Design the seal for a service hatch in the rear wall of a painting robot's base. The hatch is a 3 mm steel plate, 164 x 124 mm with 8 mm corner radii, on a flat machined seat of the same size; the opening behind it is 124 x 84 mm with 6 mm corners. Measured from the hatch's centre, six M5 screws stand at 72 mm to each side and 52 mm up and down, and at 52 mm above and below the centre. The base holds clean air at 0.05 bar, solvent spray reaches the outside, and dealers open the hatch for service. We need 300 a year.

The seal must survive solvent and repeated opening, while the air pushes on the hatch with only 5,000 Pa x 0.124 x 0.084 m = 52 N. I cut it from 1 mm FKM sheet and squeeze it to about 0.8 mm. FKM withstands hydrocarbons such as xylene and white spirit, but not ketones and esters such as acetone, MEK and butyl acetate, which are common in paints and thinners: soaked in them it can double its volume, and it softens. Where those are sprayed, the FKM frame misses the need, and the same frame must be cut from 1 mm perfluoroelastomer (FFKM) sheet instead.

It is a frame of the hatch's own outline, 164 x 124 mm, with the opening's 124 x 84 mm cut out. That uses the full 20 mm width of the seat. The screws run down the middle of that width, so 7 mm of rubber remains on both sides of each 6 mm hole. One closed frame has no joints to leak, and it lifts off in one piece with the plate. Rounded corners, 8 mm outside and 6 mm inside, keep it from tearing there when it is peeled away.

CAD program (CadQuery, mm):

```python
"""Hatch gasket."""

import cadquery as cq

GASKET = 1
HATCH_W = 164
HATCH_H = 124
RIM = 20  # a plate's seat round its opening


def corners(w, h):
    return [(-w / 2, -h / 2), (w / 2, -h / 2), (w / 2, h / 2), (-w / 2, h / 2)]


def oblong(w, h, r, thickness):
    """Plate with round corners."""
    return cq.Workplane("XY").rect(w, h).extrude(thickness).edges("|Z").fillet(r)


HATCH_SCREWS = corners(HATCH_W - RIM, HATCH_H - RIM) + [(0, (HATCH_H - RIM) / 2), (0, (RIM - HATCH_H) / 2)]

opening = oblong(HATCH_W - 2 * RIM, HATCH_H - 2 * RIM, 6, GASKET)
holes = cq.Workplane("XY").pushPoints(HATCH_SCREWS).circle(6 / 2).extrude(GASKET)

result = oblong(HATCH_W, HATCH_H, 8, GASKET).cut(opening).cut(holes)
```
